- The button on top of a pipette. The thumb presses it thousands of times, and thumb and finger turn it to set the volume, often in gloves.
- Datum: top face of the acetal rod head that it sits on; depths run down.
- Rod head: 15.8 mm across, with a 7.6 mm hole in the middle of its top face. Its lower end, at 4.1 to 4.8 mm depth, is stepped in to 15.08 mm, with a 45° flank above the step.
- A keyway 1.8 mm wide and 1.3 mm deep crosses the top face.
- Loads: 35 N down at the centre, 50 N mm of torque.
- It goes on by hand, without tools or glue.
- Wiped with 70% ethanol.
- 100,000 a year.

Polypropylene resists ethanol and stretches enough for a snap fit. The cap's inner bead is 15.2 mm across and must pass the 15.8 mm head, a stretch of about 4%. It then closes under the head's flank. The head's top edge is sharp, so the mouth below the bead opens to 16 mm at the rim, 0.1 mm clear of the head all round, and tapers to the bead. A mouth of 15.72 mm, 0.08 mm less than the head, would land on that edge instead of being led over it. A similar stretch lets the moulding strip off its core, so no slides are needed.

Torque does not rely on the snap. A key 1.6 mm wide and 1.2 mm high crosses the inside and drops into the keyway. The cap's roof is 1.5 mm thick at the edge and 2 mm at the centre, where it spans the hole and passes the thumb's load to the head around it.

The outside is 18.8 mm across, so 50 N mm needs only about 5 N at the rim. Ten shallow flutes, 0.5 mm deep, leave ridges for gloved fingers and about 0.9 mm of wall. The top is slightly domed and its edge rounded.

The part in build123d (millimetres):

```python
"""Button cap. Heights run up from its lower rim; the rod head's top face, the datum, is at z = 5."""

from math import radians, tan
from build123d import *

DRAFT = 0.55
FIT = 0.1
EDGE = 0.5
ROD_HEAD_D = 15.8
CAP_D = 18.8
CAP_H = 6.5
CAP_DOME = 0.5
CAP_FLUTES, CAP_FLUTE_R, CAP_FLUTE_DEPTH, CAP_TURN = 10, 30, 0.5, 9
KEY_W = 1.6
KEY_H = 1.2
CAP_ROOM = 5
BEAD = 0.36
ON_BASE = (Align.CENTER, Align.CENTER, Align.MIN)


def lean(height):
    """What a drafted wall moves over this height."""
    return height * tan(radians(DRAFT))


def profile(*points, plane=Plane.XZ):
    """A closed outline; on XZ, the half section of a round piece."""
    return plane * Face(Wire.make_polygon(points))


r, seat = CAP_D / 2, ROD_HEAD_D / 2 + 0.06
with BuildPart() as cap:
    with BuildSketch(Plane.XZ) as section:
        with BuildLine():
            Polyline((0, CAP_H + CAP_DOME), (0, 0), (r, 0), (r - 0.15, CAP_H))
            TangentArc((0, CAP_H + CAP_DOME), (r - 0.15, CAP_H), tangent=(1, 0))
        make_face()
        fillet(section.vertices().sort_by(Axis.X)[-2], 1.2)
        fillet(section.vertices().sort_by(Axis.X)[-1], EDGE)
    revolve(axis=Axis.Z)
    with PolarLocations(r - CAP_FLUTE_DEPTH + CAP_FLUTE_R, CAP_FLUTES, start_angle=-CAP_TURN):
        Cone(CAP_FLUTE_R, CAP_FLUTE_R + 0.15, CAP_H + 1, align=ON_BASE, mode=Mode.SUBTRACT)
    revolve(profile((0, 0), (ROD_HEAD_D / 2 + FIT, 0), (seat - BEAD, 0.6), (seat - BEAD, 0.9), (seat, 0.9 + BEAD), (seat - lean(CAP_ROOM - 1), CAP_ROOM), (0, CAP_ROOM)), Axis.Z, mode=Mode.SUBTRACT)  # snap bead, and a mouth that clears the head's sharp edge
    with Locations((0, 0, CAP_ROOM - KEY_H)):  # key
        Box(ROD_HEAD_D + 0.4, KEY_W, KEY_H, align=ON_BASE)

result = cap.part
```
